- Job: the 1134 mm side of a solar panel's frame. It holds the glass edge and joins two long rails at 45° mitres. 400,000 a year.
- Datum: the frame's outer face and its front, sunny face. Overall height is 30 mm.
- Glass laminate: 5.1 mm thick, from 3.5 to 8.6 mm behind the front face; its edge lies 3 mm inside the outer face. It needs a silicone layer all round.
- Live ribbons and cells begin 14.9 mm in and must stay unshaded.
- Corner keys: one in each end, 8.9 mm across the teeth, 16.2 mm high, centred 19.5 mm behind the front face. Legs are 32 mm long, starting 1.5 mm inside the outer faces, with tooth gaps 2 mm deep facing inward.
- Framing tools need the strip 21 to 29 mm in from the outer face free.
- Load: about 0.96 kN rearward from snow or 0.8 kN forward from wind, peaking at mid-length.
- Outdoors, -40 to +85 °C; water must drain.

The rail must grip glass, take two keys and bear snow and wind within 30 mm. One extruded 6061-T6 section does all three, anodised and then mitred.

A 6.4 mm groove leaves about 0.65 mm for silicone on each face of the laminate. The section is 11.6 mm wide, so it laps the glass by 8.6 mm, 8.0 mm of it inside the flared mouth, and stays clear of the ribbons.

Behind the groove is a closed cavity 8.8 mm wide, 0.1 mm tighter than the key. Two beads guide the key with 0.2 mm of play in height. Two dimples at each end, staked 1 mm deep into the tooth gaps, lock it.

Snow gives 960 × 1.134/6 = 181 Nm. With a section modulus of about 980 mm³ that is 185 MPa, under the alloy's 240 MPa. The rail is strong enough but not stiff: with a second moment of about 15,300 mm⁴ it bends 960 × 1134³/(60 × 69,000 × 15,300) = 22 mm at mid-length, so the roof must leave more room than that behind it.

The rear flange is 18 mm wide, which stiffens the back yet leaves the tool strip free. Two 4.2 mm holes drain the cavity.

CAD program (CadQuery, mm):

```python
"""Short rail. z = 0 is the middle of the glass groove: the front face is at z = -6, and +z points to the rear."""

import cadquery as cq

WIDTH = 1134
DEPTH = 30
OUTER_WALL, CAVITY_W, INNER_WALL = 1.5, 8.8, 1.3
RAIL_W = OUTER_WALL + CAVITY_W + INNER_WALL
LIP_T, LIP_BEVEL, EDGE_R, DIE_R = 2.8, 1, 1, 0.4
GROOVE_H, SHELF_T, RECESS_W, RECESS_H = 6.4, 1.6, 3.5, 0.3
SPILL_Y, SPILL_W, SPILL_H, LEAD_IN = 8, 3.5, 0.6, 0.6
SHORT_FLANGE = 18
FLANGE_T = 1.8
BEAD_R, BEAD_H = 1, 0.5  # two beads in the cavity guide the key
FACE_Z = -GROOVE_H / 2 - LIP_T
BACK_Z = FACE_Z + DEPTH
CAVITY_H = DEPTH - LIP_T - GROOVE_H - SHELF_T - FLANGE_T
CAVITY_Z = BACK_Z - FLANGE_T - CAVITY_H / 2
HOLE_D = 4.2
DRAIN_INSET = 60
KEY_W = CAVITY_W + 0.1  # press fit over the teeth
KEY_LEG = 32
TOOTH_PITCH = 4.5
TOOTH_H = 2
TOOTH_LAND = 1.2
DIMPLES, DIMPLE_W, DIMPLE_H, DIMPLE_BITE = 2, 8, 1, 0.05  # in each leg's outer tooth gaps


def groove(length):
    """The room for the laminate's edge: a flared mouth, a store of sealant in the shelf, an overflow in the lip."""
    top, bottom = GROOVE_H / 2, -GROOVE_H / 2
    return (
        cq.Workplane("YZ", origin=(-length / 2, 0, 0))
        .polyline([
            (OUTER_WALL, bottom),
            (SPILL_Y - SPILL_W / 2, bottom),
            (SPILL_Y - SPILL_W / 2 + SPILL_H, bottom - SPILL_H),
            (SPILL_Y + SPILL_W / 2 - SPILL_H, bottom - SPILL_H),
            (SPILL_Y + SPILL_W / 2, bottom),
            (RAIL_W - LEAD_IN, bottom),
            (RAIL_W, bottom - LEAD_IN),
            (RAIL_W, top + LEAD_IN),
            (RAIL_W - LEAD_IN, top),
            (OUTER_WALL + RECESS_W + 2 * RECESS_H, top),
            (OUTER_WALL + RECESS_W, top + RECESS_H),
            (OUTER_WALL, top + RECESS_H),
        ])
        .close()
        .extrude(length)
        .edges("|X and <Y").fillet(DIE_R)
    )


def cavity(length):
    middle = OUTER_WALL + CAVITY_W / 2
    beads = (
        cq.Workplane("YZ", origin=(-length / 2, middle, CAVITY_Z))
        .rarray(1, CAVITY_H + 2 * (BEAD_R - BEAD_H), 1, 2)
        .circle(BEAD_R)
        .extrude(length)
    )
    return (
        cq.Workplane("XY", origin=(0, middle, CAVITY_Z))
        .box(length, CAVITY_W, CAVITY_H)
        .edges("|X").fillet(DIE_R)
        .cut(beads)
    )


def drains(length):
    """They drain the cavity; water inside the frame runs off over the short rails' narrow flange."""
    return [(side * (length / 2 - DRAIN_INSET), OUTER_WALL + CAVITY_W / 2) for side in (-1, 1)]


def mitred(flange, length):
    """One side of the frame along x, its outer face on y = 0."""
    bar = (
        cq.Workplane("YZ", origin=(-length / 2, 0, 0))
        .polyline([
            (0, FACE_Z), (RAIL_W - 2 * LIP_BEVEL, FACE_Z), (RAIL_W, FACE_Z + LIP_BEVEL),
            (RAIL_W, BACK_Z - FLANGE_T), (flange, BACK_Z - FLANGE_T), (flange, BACK_Z), (0, BACK_Z),
        ])
        .close()
        .extrude(length)
        .edges("|X").filter(lambda edge: edge.Center().y > EDGE_R).fillet(DIE_R)
        .edges("|X and <Y").fillet(EDGE_R)
        .cut(cavity(length))
        .cut(groove(length))
    )
    near, far = -1, flange + 1
    mitre = (
        cq.Workplane("XY", origin=(0, 0, FACE_Z - 1))
        .polyline([
            (-length / 2 + near, near), (length / 2 - near, near),
            (length / 2 - far, far), (-length / 2 + far, far),
        ])
        .close()
        .extrude(DEPTH + 2)
    )
    return bar.intersect(mitre)


def dimpled(rail, length):
    """The inner wall is staked into the key's tooth gaps until it bears on both flanks. That takes up any play,
    locks the corner and bonds it for earthing. This rail is staked while it is loose; the long rails' dimples
    lie beyond its flange, open to a straight punch."""
    ramp = TOOTH_PITCH - TOOTH_LAND
    root, tip = [ramp * (1 - (KEY_W - CAVITY_W + depth) / TOOTH_H) + DIMPLE_BITE for depth in (0, DIMPLE_H)]
    backs = [length / 2 - OUTER_WALL - KEY_LEG + (tooth + 1) * TOOTH_PITCH for tooth in range(DIMPLES)]
    for x in backs:
        dimple = (
            cq.Workplane("XY", origin=(0, 0, CAVITY_Z - DIMPLE_W / 2))
            .polyline([(x - DIMPLE_BITE, 0), (x - DIMPLE_BITE, -DIMPLE_H), (x + tip, -DIMPLE_H), (x + root, 0)])
            .close()
            .extrude(DIMPLE_W)
        )
        dimple = dimple.union(dimple.mirror("YZ"))
        rail = rail.union(dimple.translate((0, RAIL_W - INNER_WALL, 0)))
        rail = rail.cut(dimple.translate((0, RAIL_W, 0)))
    return rail


staked = True

holes = (
    cq.Workplane("XY", origin=(0, 0, BACK_Z))
    .pushPoints(drains(WIDTH))
    .circle(HOLE_D / 2)
    .extrude(-FLANGE_T - BEAD_H)
)
rail = mitred(SHORT_FLANGE, WIDTH).cut(holes)

result = dimpled(rail, WIDTH) if staked else rail
```
